- Turns a drive through 9° at the root of a robot's forearm, at 1:1.
- All distances run along this gear's own axis from the point where the two axes cross.
- Mate: 20 teeth, pitch cone 4.5°, module 1.44 at its large end, teeth between 172 and 184 mm.
- Shaft: hardened, Ø12, ending at 162 mm, with a Ø3 cross hole at 167 mm.
- The gear is fixed to the shaft first. Both then slide toward the crossing point, blind, until the teeth engage.
- On the way in, another gear comes within 16.2 mm of the axis.
- Free room: 160 to 187 mm.
- Peak torque 10.8 N m, reversing, about 3,000 rpm, in grease.
- Annual need: 800.

Equal speed at 9° means two equal gears, each with 20 teeth on a 4.5° cone. The teeth fill the mate's 12 mm of face.

Two demands come from the blind assembly. The tips are held to 15.7 mm radius, so the gear slips past its neighbour with 0.5 mm to spare. And for their first 1.5 mm the teeth taper to 40 % of their thickness, so they find the gaps without being seen.

A Ø20 hub extends from the small end to 162 mm, flush with the shaft. It carries a Ø3 spring pin in the shaft's cross hole. At peak torque each side of the pin takes 10.8 / 0.012 = 900 N, well within a 3 mm spring pin's strength.

The blank is turned and the tapering teeth are milled, since a hob cuts only parallel ones. 16MnCr5 is case-hardened, then the bore is ground.

The part in build123d (millimetres):

```python
"""J6 shaft cone gear."""

import math
from typing import NamedTuple
from build123d import *

def polar(radius, angle, about=(0, 0)):
    return about[0] + radius * math.cos(math.radians(angle)), about[1] + radius * math.sin(math.radians(angle))


SLANT = 9
HERE = Location()
LEAD_IN = 0.8


class Bevel(NamedTuple):
    """A gear, from the apex: the angle of its pitch cone, and the cone distances of toe and heel."""
    teeth: int
    cone: float
    toe: float
    heel: float

    @property
    def module(self):
        return 2 * self.heel * math.sin(math.radians(self.cone)) / self.teeth


J6_CONES, J5_ROOT_CONE, J5_TUBE_CONE = Bevel(20, SLANT / 2, 172, 184), *(Bevel(teeth, SLANT * teeth / 40, 188, 200) for teeth in (16, 24))
TOOTH_POINT, POINT_SHARE = 1.5, 0.4  # teeth that slide into mesh are pointed over this length, to this share of their thickness
BACKLASH = 0.04  # off the thickness of each tooth, in modules: it leaves room for the quench, as no machine grinds flanks
J6_SHAFT = 12
PIN = 3
J6_CONE_PIN = 167
THIN_HUB = 20
ADD, CUT, KEEP = Mode.ADD, Mode.SUBTRACT, Mode.INTERSECT
AXES = {"x": Axis.X, "y": Axis.Y, "z": Axis.Z}
CENTRE = [(0, 0)]


def spot(axis, point, height):
    u, v = point
    return Vector({"x": (height, u, v), "y": (u, height, v), "z": (u, v, height)}[axis])


def level(axis, height):
    return {"x": Plane.YZ.offset(height), "y": Plane.XZ.offset(-height), "z": Plane.XY.offset(height)}[axis]


def standing(way, height, point=(0, 0)):
    """The place of a piece whose own z points along way, such as "-y"."""
    axis = way[1]
    return Plane(spot(axis, point, height), level(axis, 0).x_dir, AXES[axis].direction * (1 if way[0] == "+" else -1)).location


def turned(axis, profile, at=CENTRE, mode=ADD, frame=HERE):
    """Revolves a profile of (radius, height) or (radius, height, fillet) about each point."""
    with BuildPart() as feature:
        with BuildSketch(Plane.XZ) as sketch:
            Polygon(*[point[:2] for point in profile], align=None)
            for point in profile:
                if len(point) > 2:
                    fillet(sketch.vertices().sort_by_distance(point[:2])[0], point[2])
        revolve(axis=Axis.Z)
    add([frame * standing("+" + axis, 0, point) * feature.part for point in at], mode=mode)


def disc(axis, diameter, start, end, at=CENTRE, bore=0, edge=0, mode=ADD, frame=HERE):
    rim = (diameter / 2, end, edge) if edge else (diameter / 2, end)
    turned(axis, [(bore / 2, start), (diameter / 2, start), rim, (bore / 2, end)], at, mode, frame)


def hole(axis, diameter, start, end, at=CENTRE, frame=HERE):
    disc(axis, diameter, start, end, at, mode=CUT, frame=frame)


def seat(axis, diameter, mouth, floor, at=CENTRE, stock=0, frame=HERE, lead=LEAD_IN):
    """A bore that fits, with its lead-in; with stock, the cored hole that it is cut from."""
    way, radius = math.copysign(1, floor - mouth), diameter / 2
    if stock:
        hole(axis, diameter - 2 * stock, mouth - way * stock, floor - way * stock, at, frame)
    else:
        turned(axis, [(0, mouth), (radius + lead, mouth), (radius, mouth + way * lead), (radius, floor), (0, floor)], at, CUT, frame)


def flank(module, teeth):
    """Radius and half angle of an involute tooth of 20 degrees: at the root, and at three points up to the tip."""
    pitch = module * teeth / 2
    base, root, tip = pitch * math.cos(math.radians(20)), pitch - 1.25 * module, pitch + module

    def involute(radius):
        angle = math.acos(min(1, base / radius))
        return math.tan(angle) - angle

    low = max(base, root + module / 4)
    return [(r, math.degrees((math.pi / 2 - BACKLASH) / teeth + involute(pitch) - involute(r))) for r in (root, low, (2 * low + tip) / 3, tip)]


def toothed(points, teeth, height):
    """The outline of a wheel with one tooth on +x."""
    rising, falling = ([polar(r, side * half) for r, half in points] for side in (-1, 1))
    with BuildLine(mode=Mode.PRIVATE) as tooth:
        for side in (rising, falling):
            Line(*side[:2])
            ThreePointArc(*side[1:])
        Line(rising[-1], falling[-1])
        Line(falling[0], polar(points[0][0], 360 / teeth - points[0][1]))
    return Pos(0, 0, height) * Face(Wire([edge.rotate(Axis.Z, 360 * k / teeth) for k in range(teeth) for edge in tooth.wire().order_edges()]))


def cone_flank(gear):
    """The flank of a tooth that runs to the apex: its radii at a height of 1, and its half angles."""
    cone = math.radians(gear.cone)
    back = gear.heel * math.tan(cone)
    return [(math.tan(cone + math.atan((r - back) / gear.heel)), half / math.cos(cone)) for r, half in flank(gear.module, gear.teeth / math.cos(cone))]


def cone_crown(gear):
    """The heights of the crown's front and back, and its radius."""
    heel = polar(gear.heel, 90 - gear.cone)
    sizes = polar(gear.toe, 90 - gear.cone)[1], polar(-1.7 * gear.module, -gear.cone, heel)[1], polar(0.9 * gear.module, -gear.cone, heel)[0]
    return [round(size, 1) for size in sizes]


def bevel_teeth(gear, pointed=False):
    """The toothed crown, with its apex at the origin; gives the height of its back."""
    front, back, tip = cone_crown(gear)
    sections = [(front, POINT_SHARE), (front + TOOTH_POINT, 1), (back, 1)] if pointed else [(front, 1), (back, 1)]
    loft([toothed([(slope * height, share * half) for slope, half in cone_flank(gear)], gear.teeth, height) for height, share in sections], ruled=True)
    disc("z", 2 * tip, front, back, mode=KEEP)
    return back


def pin_hole(height):
    hole("x", PIN, -20, 20, [(0, height)])


with BuildPart() as gear:
    back = bevel_teeth(J6_CONES, pointed=True)
    disc("z", THIN_HUB, J6_CONE_PIN - 5, J6_CONES.toe + 1)
    seat("z", J6_SHAFT, back, J6_CONE_PIN - 5, lead=LEAD_IN / 2)
    pin_hole(J6_CONE_PIN)

result = gear.part
```
